- Joins an arm of a heat shield to the side of a diesel engine.
- The engine offers two M8 tapped holes, level with each other and 76 mm apart, in a flat cast face. Their midpoint is the datum.
- The face's joint with the cylinder head runs 24 mm above the datum and must not be bridged. Below, the face is flat for 76 mm.
- The arm is a steel tube, 30 × 30 mm with 2 mm wall. It stands square to the face, centred on the datum.
- The shield hangs 315 mm out from the engine's face. A mechanic may lean on it with 200 N downward, all on one arm.
- Engine vibration, and warmth from the exhaust side.
- Two arms per set: 1,600 a year.

Leaning on the shield levers the foot off the engine: 200 N × 0.315 m = 63 N·m. The two bolts sit in one row, so the plate tips over its lower edge, and its height sets their pull.

I make it 44 mm high. That keeps it 2 mm below the head's joint and leaves 7 mm above and below the tube for the weld. The bolts then share 63 / 0.022 = 2.9 kN, an easy load for M8.

Each bolt bends the plate over the 23 mm from its hole to the tube's side. At 8 mm thick that is 1,430 × 23 / (44 × 8² / 6) = 70 MPa, which S235 bears with a margin for vibration. The same 23 mm lets a socket pass beside the tube.

The length is 104 mm, with 9.5 mm of steel beyond each 9 mm hole. The outline and holes are laser cut in one go, and the foot is powder coated after it is welded to its arm.

CAD program (CadQuery, mm):

```python
"""Shield foot.

The origin lies in the engine's middle plane, 135 mm behind the datum, which is at (0, -JACKET, 0).
-Y points out from the engine's face, +Z up.
"""

import cadquery as cq

JACKET = 135
SHIELD_FOOT = (104, 44, 8)
SHIELD_FOOT_BOLTS = 38

CLEARANCE = {2.9: 3.2, 3: 3.4, 4: 4.5, 4.8: 5.3, 5: 5.5, 6: 6.6, 8: 9, 10: 11, 12: 13.5, 16: 17.5}

foot = (
    cq.Workplane("XZ", origin=(0, -JACKET, 0))
    .rect(*SHIELD_FOOT[:2])
    .extrude(SHIELD_FOOT[2])
    .edges("|Y")
    .fillet(8)
    .faces("<Y")
    .workplane()
    .pushPoints([(-SHIELD_FOOT_BOLTS, 0), (SHIELD_FOOT_BOLTS, 0)])
    .hole(CLEARANCE[8])
)

result = foot
```
